Six of these divide the chamber of an oil-free vacuum pump into cells. Each slides in a rotor slot and is thrown against the bore.

- Rotor: 119.8 mm across, 239.6 mm long, 1,440 rpm. Each slot is 4 mm wide and open at both ends; its centre plane lies 28 mm from the rotor's axis. Measured along the slot from the foot of that perpendicular, its floor is at 2.5 mm.
- Bore: 142 mm, honed iron, on an axis 11 mm from the rotor's.
- End walls: 240 mm apart.
- Up to 80 kPa across a vane.
- No lubricant, dry air, around 140 °C.
- It must never touch the slot's floor, and should stay about half held at full stroke.
- 12,000 a year.

Running dry on iron at 140 °C calls for graphite, which lubricates itself. Blanks are milled, and the two broad faces lapped to 3.9 mm, so that they slide in the 4 mm slot with 0.1 mm of play.

The height is 50 mm. Pushed fully in, the vane still has 1.5 mm under it; it then travels about 24 mm, and at full stroke about half its height remains in the slot. The length equals the rotor's 239.6 mm.

Because the slot misses the axis, the bore meets the tip at a slant that swings between about 14° and 33° in a turn. The tip is bevelled at 30°, inside that range, and beds in from there.

With 26 mm exposed, 80 kPa bends the vane at the slot's mouth with 6 × (0.08 × 26² / 2) / 3.9² = 11 MPa, which a carbon vane grade bears.

The model, in build123d:

```python
"""Vane."""

from math import radians, tan
from build123d import *

DRAFT = 1
CYL_L = 240
END_GAP = 0.1
FREE_GAP = 0.3
ROTOR_L = CYL_L - END_GAP - FREE_GAP
VANE_H = 50
VANE_T = 3.9
VANE_BEVEL = 30


def slope(length, angle=DRAFT):
    return length * tan(radians(angle))


half = VANE_T / 2
with BuildPart() as vane:
    with BuildSketch():
        Polygon((0, -half), (VANE_H, -half), (VANE_H - slope(VANE_T, VANE_BEVEL), half), (0, half), align=None)
    extrude(amount=ROTOR_L)

result = vane.part
```
